- Closes the outer face of a 250 mm floor-scrubber wheel against dirt, and carries the machine's colour.
- Datum: the floor of the round recess in the wheel's outer face.
- Recess: 204.4 mm diameter, 4 mm deep. A lip narrows it to 203 mm at 3 mm above the floor and widens to full size at 2.2 mm.
- In the centre an M10 hexagon head, 16 mm across flats, rises 1.9 mm above the floor. A socket should reach it with the cover in place.
- The cover may stand 5 mm out from the wheel's face.
- It goes on by hand, and stays on when brushed along a wall.
- Water, detergent, scuffs.
- Yearly need: 300, two per machine.

The lip calls for a springy edge of exact diameter, and the colour should go right through so that scuffs don't show. Both point to moulded ABS. A plain two-plate tool without slides suits the disc, and that keeps the tool affordable for 300 a year. The hollow on the underside therefore widens toward its mouth, from 198 mm across to 198.2 mm, so that the disc draws freely off the core. A mouth of 197.8 mm would leave an undercut of 0.1 mm per side.

The rim is 204 mm across: 0.2 mm of play per side in the recess, and 0.5 mm per side to force past the lip, a strain of about 0.5%. Its upper edge is bevelled to lie under the lip's slope.

From the rim the face rises as a shallow cone with a wall of about 2.5 mm. The cone is stiffer than a flat disc, and the even wall limits sink marks. The middle stands 2.6 mm out from the wheel. A 24 mm hole there lets a 16 mm socket through.

The model, in build123d:

```python
"""Wheel disc."""

from build123d import *

DISC_D = 204


def outline(points):
    """A flat face through corners (u, v) or rounded corners (u, v, radius); ("arc", u, v) lies on an arc between its neighbours."""
    corners = [(k, p) for k, p in enumerate(points) if p[0] != "arc"]
    edges = []
    for (k, a), (_, b) in zip(corners, corners[1:] + corners[:1]):
        via = points[(k + 1) % len(points)]
        edges.append(Edge.make_three_point_arc(a[:2], via[1:], b[:2]) if via[0] == "arc" else Edge.make_line(a[:2], b[:2]))
    face = Face(Wire(edges))
    for _, p in corners:
        if len(p) > 2 and p[2]:
            face = face.fillet_2d(p[2], [face.vertices().sort_by_distance((*p[:2], 0))[0]])
    return face if face.normal_at().Z > 0 else -face


def revolved(profile):
    """A profile of (radius, z) corners, revolved about the z axis."""
    return Solid.revolve(Plane.XZ.from_local_coords(outline(profile)), 360, Axis.Z)


def spun(profile, place=Location(), mode=Mode.ADD):
    add(revolved(profile).moved(place), mode=mode)


DISC_FACE = [(DISC_D / 2, 0), (DISC_D / 2, 2.2), (DISC_D / 2 - 1, 3.2), (33, 5.6), (31, 6.6), (12.2, 6.6)]

with BuildPart() as part:
    spun([*DISC_FACE, (12, 4.1), (30, 4.1), (32, 3.1), (DISC_D / 2 - 3, 0.8), (DISC_D / 2 - 2.9, 0)])  # the hollow widens toward its mouth, to draw off the core

result = part.part
```
